Every motor must carry its ratings for life, readable after years of coolant, wiping and knocks in rented machines. This part bears them.

It goes on the flat left side of a painted aluminium housing. The flat is 56 mm high and 49 mm long along the shaft, and begins 2 mm behind the housing's front edge. Two grooved rivets, 2 mm in diameter with 3.7 mm heads, hold it. They stand 44 mm apart, one above the other, centred on the flat's height and 15.5 mm from the housing's front edge. Ahead of that edge begins another piece, which the part must not touch. It should stand no more than 1 mm off the surface, with no sharp corner to catch a cloth. It carries no load. 5,000 a year.

A label could peel in coolant, so this is a metal plate of aluminium 5052-H32, which resists corrosion and takes a painted ground. One stroke of a compound die cuts outline and holes together, and tumbling takes off the burr.

Print on the plate's paint would wear off under coolant and wiping. So the motor's ratings are laser-engraved through the paint and 0.1 mm into the metal, before the plate is riveted on. They show as bare metal on the painted ground, and where that ground wears away the grooves can still be read. The engraving leaves 0.4 mm of metal under it.

It measures 52 x 26 mm. With the rivets 15.5 mm from the housing's edge, a 13 mm half width stops 2.5 mm short of the next piece, and 0.5 mm inside the flat. The height leaves 4 mm from each hole's centre to the edge and about 40 mm between the rivet heads for text.

The thickness is 0.5 mm: stiff enough to lie flat between two rivets, and half the height allowed. The holes are 2.2 mm, so the rivets enter freely. The corners are rounded at 0.5 mm.

The model, in build123d:

```python
"""Rating plate.

The origin is midway between the rivet holes, on the back that lies on the housing: x along the shaft toward the rear, y up, z outward.
"""

from build123d import *

PLATE_H = 52
PLATE_W = 26
PLATE_T = 0.5
RIVET_SPAN = 44
RIVET_D = 2


def corners(x, y, middle=(0, 0)):
    return [(middle[0] + i * x, middle[1] + j * y) for i, j in ((1, 1), (-1, 1), (-1, -1), (1, -1))]


def circles(points, d):
    with BuildSketch() as sketch:
        with Locations(*points):
            Circle(d / 2)
    return sketch.sketch


def rounded(outline):
    """A sketch from corners (x, y) or (x, y, radius)."""
    with BuildSketch() as sketch:
        Polygon(*[p[:2] for p in outline], align=None)
        for x, y, radius in (p for p in outline if len(p) == 3):
            fillet(sketch.vertices().sort_by_distance((x, y, 0))[0], radius)
    return sketch.sketch


PLATE_OUTLINE = [(x, y, 0.5) for x, y in corners(PLATE_W / 2, PLATE_H / 2)]
PLATE_HOLES, PLATE_HOLE_D = [(0, RIVET_SPAN / 2), (0, -RIVET_SPAN / 2)], RIVET_D + 0.2

# After painting, the ratings are laser-engraved 0.1 deep into the outer face; their text is artwork, and isn't modelled
with BuildPart() as plate:
    with BuildSketch():
        add(rounded(PLATE_OUTLINE))
        add(circles(PLATE_HOLES, PLATE_HOLE_D), mode=Mode.SUBTRACT)
    extrude(amount=PLATE_T)

result = plate.part
```
